A gear motor hangs under the steel deck of a wall printer and drives its axles by a toothed belt. This part holds the motor. Datum: the motor's mounting face and shaft axis, shaft pointing forward.

- Motor: 40 mm spigot, 3 mm high; four M5 threads on a 36.8 mm square; gearbox 60 mm square; 160 mm long behind the face; 2.3 kg.
- The pulley begins 8 mm in front of the face. The belt's middle is at 18 mm.
- Deck: underside 51 mm above the axis. It has four slots for M6 screws, 64 mm apart across and 18 and 48 mm behind the face, with 5 mm of adjustment along the belt.
- Those screws can be reached only from above.
- Belt pull: 750 N sideways if the travel jams at full motor torque.
- 200 a year.

The motor needs an upright face and the deck a level one, so one sheet with one fold does it: S235, 4 mm, laser cut, folded and zinc plated. No tool is needed for 200 a year.

The face is 88 mm wide with a 40.3 mm hole for the spigot. At 4 mm it is thicker than the spigot is high, and leaves 4 mm to the pulley. The foot folds back over the motor, so the deck screws sit above the gearbox and not in the belt's way. Nobody can hold a nut there, so the foot has four 8.7 mm holes for M6 clinch nuts. Its underside is 47 mm above the axis, 17 mm clear of the gearbox.

The jammed belt pulls 18 mm in front of the motor's face and twists the upright by 750 x 18 = 13.5 N m. Across 88 x 4 mm that is about 29 MPa of shear. The shaft's axis lies 49 mm below the middle of the foot's sheet, and in one direction of travel the belt's tight run lies another 16 mm lower, the pitch radius of the pulley. There it twists the foot between the fold and the front screws by 750 x 65 = 48.8 N m. Across the same 88 x 4 mm that is about 104 MPa, the highest in the bracket. S235 yields in shear at about 135 MPa, so the bracket holds with a factor of 1.3.

CAD program (FreeCAD, mm):

```python
"""Motor bracket. The motor's face is z = 0 and its shaft the z axis; the foot lies under the deck. Here y points up, so UP in the code is forward along the shaft, and REAR is up to the deck."""

import math
import FreeCAD as App
import Part
from FreeCAD import Vector

REAR = Vector(0, 1, 0)
UP = Vector(0, 0, 1)
CLEAR = {3: 3.4, 4: 4.5, 5: 5.5, 6: 6.6, 8: 9, 10: 10.5}
CLINCH_HOLE = {3: 4.2, 4: 5.4, 6: 8.7}


def grid(across, along):
    return [(u, v) for u in across for v in along]


def both(size, middle=0):
    return (middle - size, middle + size)


RAIL_TOP = 190
DECK = 280
BASE_T = 4
ROLLER_D = 70
AXLE_Z = RAIL_TOP + ROLLER_D / 2
MOTOR_BRACKET_SCREWS = grid(both(32), (18, 48))
TRAVEL_GEARBOX = 60
GEARBOX_SCREWS = {60: grid(both(18.4), both(18.4)), 70: grid(both(21.9), both(21.9))}  # 60 and 70 mm planetary gearboxes: M5 on a 52 and a 62 circle
GEARBOX_PILOT = {60: 40, 70: 52}


def drill(body, d, spots, depth, out=UP):
    """Holes into the face that looks toward out."""
    return body.cut([Part.makeCylinder(d / 2, depth, Vector(*p), out * -1) for p in spots])


def at_z(spots, z, off=(0, 0)):
    return [(u + off[0], v + off[1], z) for u, v in spots]


def bent_sheet(t, width, low, rise, length, r):
    """An upright sheet with a flange folded back from its top edge, at an inside radius of t, the flange's two far corners rounded."""
    x, bend, end = -width / 2, rise - 2 * t, -t - length
    c = math.sqrt(0.5)

    def at(y, z):
        return Vector(x, y, z)

    def on_bend(radius):
        return at(bend + radius * c, -t + radius * c)

    profile = Part.Wire([
        Part.LineSegment(at(low, 0), at(low, t)).toShape(),
        Part.LineSegment(at(low, t), at(bend, t)).toShape(),
        Part.Arc(at(bend, t), on_bend(2 * t), at(rise, -t)).toShape(),
        Part.LineSegment(at(rise, -t), at(rise, end)).toShape(),
        Part.LineSegment(at(rise, end), at(rise - t, end)).toShape(),
        Part.LineSegment(at(rise - t, end), at(rise - t, -t)).toShape(),
        Part.Arc(at(rise - t, -t), on_bend(t), at(bend, 0)).toShape(),
        Part.LineSegment(at(bend, 0), at(low, 0)).toShape(),
    ])
    sheet = Part.Face(profile).extrude(Vector(width, 0, 0))
    corners = [e for e in sheet.Edges
               if abs(e.CenterOfMass.z - end) < 0.01 and abs(abs(e.CenterOfMass.x) - width / 2) < 0.01]
    return sheet.makeFillet(r, corners)


t, rise = BASE_T, DECK - BASE_T - AXLE_Z
bracket = bent_sheet(t, 88, -30, rise, 56, 5)
bracket = drill(bracket, GEARBOX_PILOT[TRAVEL_GEARBOX] + 0.3, [(0, 0, t)], t)
bracket = drill(bracket, CLEAR[5], at_z(GEARBOX_SCREWS[TRAVEL_GEARBOX], t), t)
bracket = drill(bracket, CLINCH_HOLE[6], [(x, rise, -y) for x, y in MOTOR_BRACKET_SCREWS], t, REAR)

result = bracket
Part.show(result)
```
